Needed: 10,000 housings a year for the rear of a servo motor. Each covers the brake, holds the rear bearing and carries two encoder boards.

Datum: front joint on the axis; z rearward, x right, y down, angles from x to y.
- Bracket spigot 54.97 mm, 3 mm long, with O-ring.
- Brake 54 mm across, ending at z = 33.9.
- Bearing 28 × 8 mm, front face at z = 34.5, free to slide; a 1.4 mm high wave washer behind it pushes with 85 N. Load across 60 N. Shaft 12 mm.
- M3 × 45 screws from z = 40 at (26, -16.5) and quarter turns; M3 cover screws, 6.7 mm deep, at (26, 16.5) and quarter turns.
- On a 19 mm radius: emitter board at z = 45.5, M2 at 245° and 295°; sensor board at z = 54.5, M2 at 90°, 216° and 324°, 2 mm dowels at 35° and 145°.
- A 30 mm disc spins at z = 51.5 to 52.5. The cover leaves 45 mm across. Its four lips, 48.2 mm across, reach in to z = 38.8 and centre it; a 1 mm gasket at z = 40, squeezed to 0.8 mm, seals it.
- Bay 66 mm square, corners free for mounting screws.

Bearing, spigot and sensor must share one axis, so one piece holds all three. It is die-cast in A380, and its seats are bored in one chucking.

The outside is a 60 mm square with relieved corners. A draft of 0.75° over 40 mm takes 0.5 mm a side, which leaves about 2.0 mm of wall at the mouth, behind the bore's chamfer. The brake room is 54.6 mm, 0.3 mm clear all round.

A 3 mm rear wall would not hold an 8 mm bearing, so a boss runs on to z = 45.5. Its 28 mm seat is 9.4 mm deep: bearing plus washer. The boss's end and its lugs also carry the emitter board.

Five posts rise from there to z = 54.5, outside the spinning disc. They taper from 5.2 to 4.2 mm for the die. Three take screws; two are reamed for dowels, since screws in clearance holes would not locate the sensor.

The part in CadQuery (millimetres):

```python
"""Brake housing."""

import math
import cadquery as cq

SQUARE = 60
LOBE = 40  # width of a flat between two corner reliefs
RELIEF_R = 4
EDGE_R = 1
FLANGE_L = 9
FRAME_L = 79.5
BRACKET_L = 7.5
HOUSING_L = 40
FRAME_AT = FLANGE_L
BRACKET_AT = FRAME_AT + FRAME_L
HOUSING_AT = BRACKET_AT + BRACKET_L
LEAD_IN = 0.5  # chamfer of bores
BREAK = 0.3  # chamfer of small edges
CAST_R = 0.8  # inside corners of the castings
M2 = dict(d=2, pitch=0.4, drill=1.6, clear=2.4, pan=4, pan_h=1.6, cap=3.8, key=1.5)
M3 = dict(d=3, pitch=0.5, drill=2.5, clear=3.5, pan=5.6, pan_h=2.4, cap=5.5, key=2.5)
SCREW_OUT = 26
SCREW_ACROSS = 16.5
TIE_HOLES = [(SCREW_OUT, SCREW_ACROSS), (-SCREW_ACROSS, SCREW_OUT), (-SCREW_OUT, -SCREW_ACROSS), (SCREW_ACROSS, -SCREW_OUT)]
HOUSING_HOLES = [(x, -y) for x, y in TIE_HOLES]
COVER_SCREW_L = 12
SPIGOT_L = 3
MAIN_BORE = 55
HOUSING_DRAFT = 0.75
SCALLOP_R = 3.8
SCALLOP_L = 14
BRAKE_ROOM_D, BRAKE_ROOM_L = 54.6, 34.5
HOUSING_WALL = 3
REAR_BEARING = dict(bore=12, od=28, width=8, inner=17.1, outer=23)  # 6001
REAR_BEARING_AT = HOUSING_AT + BRAKE_ROOM_L
WAVE_H = 1.4
REAR_SEAT_END = REAR_BEARING_AT + REAR_BEARING["width"] + WAVE_H - HOUSING_AT
REAR_HOLE = 18
REAR_HOLLOW_D = 48.6
REAR_BOSS_D = 33.4
REAR_BOSS_END = 45.5
REAR_DRAFT = 3.3
REAR_HOLLOW_DRAFT = 4.5
POST_R = 19  # radius of the sensor board's posts and the emitter board's lugs
POST_ROOT_W = 6.2
POST_D = 5.2
POST_END = 54.5
POST_ANGLES = (90, 216, 324)
EMITTER_ANGLES = (245, 295)
DOWEL_ANGLES = (35, 145)  # two dowels, ISO 2338, locate the sensor's board
DOWEL_D = 2
DOWEL_DRILL, DOWEL_REAMED, DOWEL_DRILLED = 1.9, 4.5, 5.2
BOARD_SCREW_L = 5
GASKET_GAP = 0.8  # the cover's pads stop the squeeze at a fifth
COVER_BASE_T = 4.5
EMITTER_BOARD_T = 1


def polar(radius, angle):
    return radius * math.cos(math.radians(angle)), radius * math.sin(math.radians(angle))


def slope(length, angle):
    return length * math.tan(math.radians(angle))


def circle_of(diameter, angles):
    return [polar(diameter / 2, angle) for angle in angles]


def level(z):
    return cq.Workplane("XY", origin=(0, 0, z))


def turned(profile):
    """A round feature, from the corners (diameter, z) of half its section."""
    return cq.Workplane("XZ").polyline([(d / 2, z) for d, z in profile]).close().revolve(360, (0, 0), (0, 1))


def discs(diameter, places, z):
    return level(z).pushPoints(places).circle(diameter / 2)


def lobed(z, inset=0):
    """The body's outline: a square with its four corners relieved."""
    a, b = SQUARE / 2 - inset, LOBE / 2 - inset
    corners = [(a, -b), (a, b), (b, b), (b, a), (-b, a), (-b, b), (-a, b), (-a, -b), (-b, -b), (-b, -a), (b, -a), (b, -b)]
    outline = cq.Face.makeFromWires(cq.Wire.makePolygon([cq.Vector(x, y, z) for x, y in corners], close=True))
    outline = outline.fillet2D(EDGE_R - inset, [v for v in outline.Vertices() if max(abs(v.X), abs(v.Y)) > a - 0.01])
    outline = outline.fillet2D(RELIEF_R + inset, [v for v in outline.Vertices() if max(abs(v.X), abs(v.Y)) < b + 0.01])
    return outline.outerWire()


def boss_outline():
    """The bearing's boss with the roots of its posts and lugs, their inside corners rounded."""
    boss_r, half = REAR_BOSS_D / 2, POST_ROOT_W / 2
    # centre of a corner's round, beside a root that points along x
    across = half + CAST_R
    along = math.sqrt((boss_r + CAST_R) ** 2 - across**2)
    k = boss_r / (boss_r + CAST_R)

    def at(x, y, angle):
        c, s = polar(1, angle)
        return x * c - y * s, x * s + y * c

    angles = sorted(POST_ANGLES + EMITTER_ANGLES + DOWEL_ANGLES)
    outline = level(REAR_FLOOR).moveTo(*at(along, -half, angles[0]))
    for angle, following in zip(angles, angles[1:] + angles[:1]):
        outline = (
            outline.lineTo(*at(POST_R, -half, angle))
            .tangentArcPoint(at(POST_R, half, angle), relative=False)
            .lineTo(*at(along, half, angle))
            .tangentArcPoint(at(k * along, k * across, angle), relative=False)
            .tangentArcPoint(at(k * along, -k * across, following), relative=False)
            .tangentArcPoint(at(along, -half, following), relative=False)
        )
    return outline.close()


def thread_depth(thread, screw_tip):
    """How deep a blind hole is tapped and drilled for a screw that reaches so far."""
    tapped = screw_tip + 1.5 * thread["pitch"]
    return tapped, tapped + 1.5 * thread["pitch"] + 0.05


def blind_hole(d, deep, drill, drilled):
    """A tapped or reamed hole and the drill's run-on, from z = 0 downward."""
    return turned([(0, 0), (d, 0), (d, -deep), (drill, -deep), (drill, -drilled), (0, -drilled - slope(drill / 2, 20))])


def tapped_hole(thread, screw_tip):
    tapped, drilled = thread_depth(thread, screw_tip)
    return blind_hole(thread["d"], tapped, thread["drill"], drilled)


REAR_FLOOR = BRAKE_ROOM_L + HOUSING_WALL
POST_HOLES = circle_of(2 * POST_R, POST_ANGLES)
EMITTER_HOLES = circle_of(2 * POST_R, EMITTER_ANGLES)
DOWEL_HOLES = circle_of(2 * POST_R, DOWEL_ANGLES)
COVER_ENGAGED = COVER_SCREW_L - COVER_BASE_T - GASKET_GAP
BOARD_ENGAGED = BOARD_SCREW_L - EMITTER_BOARD_T
HOUSING_BORE = [
    (MAIN_BORE + 2 * BREAK, 0), (MAIN_BORE, LEAD_IN), (MAIN_BORE, SPIGOT_L + LEAD_IN), (BRAKE_ROOM_D, SPIGOT_L + 2 * LEAD_IN),
    (BRAKE_ROOM_D, BRAKE_ROOM_L), (REAR_BEARING["od"] + 2 * LEAD_IN, BRAKE_ROOM_L), (REAR_BEARING["od"], BRAKE_ROOM_L + LEAD_IN), (REAR_BEARING["od"], REAR_SEAT_END),
    (REAR_HOLE, REAR_SEAT_END), (REAR_HOLE, REAR_BOSS_END),
]


def housing_blank():
    """The brake housing's outside: scalloped at its front corners, outside the line of the cover screws, cored at the back round the bearing's boss and its posts."""
    body = cq.Solid.makeLoft([lobed(0, slope(HOUSING_L, HOUSING_DRAFT)), lobed(HOUSING_L)], True)
    edge = SQUARE / 2 - SCREW_OUT
    scallops = [(x + math.copysign(edge, x), y + math.copysign(edge, y)) for x, y in TIE_HOLES]
    return (
        cq.Workplane(obj=body)
        .cut(discs(2 * (SCALLOP_R + LEAD_IN), scallops, 0).extrude(SCALLOP_L, taper=REAR_DRAFT))
        .cut(discs(REAR_HOLLOW_D, [(0, 0)], HOUSING_L).extrude(REAR_FLOOR - HOUSING_L, taper=REAR_HOLLOW_DRAFT))
        .union(boss_outline().extrude(REAR_BOSS_END - REAR_FLOOR, taper=REAR_DRAFT))
        .edges(cq.selectors.BoxSelector((-SQUARE, -SQUARE, REAR_FLOOR - 0.01), (SQUARE, SQUARE, REAR_FLOOR + 0.01)))
        .fillet(CAST_R)
        .union(discs(POST_D, POST_HOLES + DOWEL_HOLES, REAR_BOSS_END).extrude(POST_END - REAR_BOSS_END, taper=REAR_DRAFT))
    )


housing = (
    housing_blank()
    .cut(turned([(0, 0), *HOUSING_BORE, (0, REAR_BOSS_END)]))
    .cut(discs(M3["clear"], HOUSING_HOLES, 0).extrude(HOUSING_L))
)
for holes, z, hole in (
    (DOWEL_HOLES, POST_END, blind_hole(DOWEL_D, DOWEL_REAMED, DOWEL_DRILL, DOWEL_DRILLED)),
    (TIE_HOLES, HOUSING_L, tapped_hole(M3, COVER_ENGAGED)),
    (POST_HOLES, POST_END, tapped_hole(M2, BOARD_ENGAGED)),
    (EMITTER_HOLES, REAR_BOSS_END, tapped_hole(M2, BOARD_ENGAGED)),
):
    for x, y in holes:
        housing = housing.cut(hole.translate((x, y, z)))

result = housing
```
